The lower end of a grinding tool's main beam needs closing, and the spindle's hanger has to be joined to it there.

Datum: the beam's axis at its lower end, z up. The beam is a square steel tube, 80×80 with 6 mm walls and corners of 9 mm radius. The hanger is a flat steel bar, 50 in x by 20 in y, centred at x −15, y −6, and it hangs down from this part. All three become one welded frame, which is painted afterwards. A junction box, 100 wide in x, is then screwed flat to the beam's face at y −40. It reaches from 66 mm above the beam's end to 56 mm below it, so nothing may stand out past that face.

A grinding wheel below presses on the work with 150 N, 567 mm under this part. The spindle and its clamp weigh about 12 kg. Air in the tube must be able to escape during welding. Dust and sparks are constant. We make 20 frames a year, with one of these in each.

150 N at 567 mm bends the joint with 85 N m. The hanger's bar stands inside the tube's outline, away from most of its walls, so the cap has to carry that moment across the opening. It is 10 mm plate, thicker than the tube's wall.

S235 welds easily to both neighbours. The blank is laser cut with its hole and tumbled; it needs no bending or machining, only the bevel named below, which is ground on by hand.

The cap is 78 mm square. That leaves a 1 mm step to the 80 mm tube on each side, which is too small for the weld: a fillet on it has a throat of only 0.7 mm, and a loaded joint needs at least 3 mm. So the cap has a 3 mm bevel at 45° round its upper edge, which leaves 2 mm of the tube's wall resting on it. The weld fills a groove with a throat of nearly 4 mm, and is ground flush at y −40 for the junction box. Its corners have the tube's 9 mm radius, so the step grows only to 1.4 mm there.

A 10 mm vent at y 20 opens into the tube. The hanger ends at y 4, which leaves 11 mm between them for its weld. The bar's end at x −40 stands 1 mm past the cap's edge and has no ledge for a fillet, so the bar is welded along its two long sides and its end at x 10. The long sides alone, 49 mm each and 20 mm apart, carry the 85 N m in a 4 mm throat with about 22 MPa when the wheel presses across the bar, 27 MPa along it and at most 34 MPa at a slant, which is little for S235.

Left open, the vent would let dust into the tube. After painting it is closed with a 10 mm cup-shaped core plug, tapped in with sealant. This grips the hole's wall, while a snap-in plug for thin sheet would not hold in 10 mm plate. It is of steel because of the sparks.

The part in CadQuery (millimetres):

```python
"""Beam cap. z 0 is its underside; the beam's lower end sits on it at z 10."""

import cadquery as cq

BEAM = 80
CAP_T = 10

BEAM_CORNER = 9
WELD_BEVEL = 3  # makes the groove for the weld to the beam

cap = (
    cq.Workplane("XY")
    .rect(BEAM - 2, BEAM - 2)
    .extrude(CAP_T)
    .edges("|Z")
    .fillet(BEAM_CORNER)
    .faces(">Z")
    .edges()
    .chamfer(WELD_BEVEL)
    .faces(">Z")
    .workplane(origin=(0, 20, CAP_T))
    .hole(10)  # vent, plugged after painting
)

result = cap
```
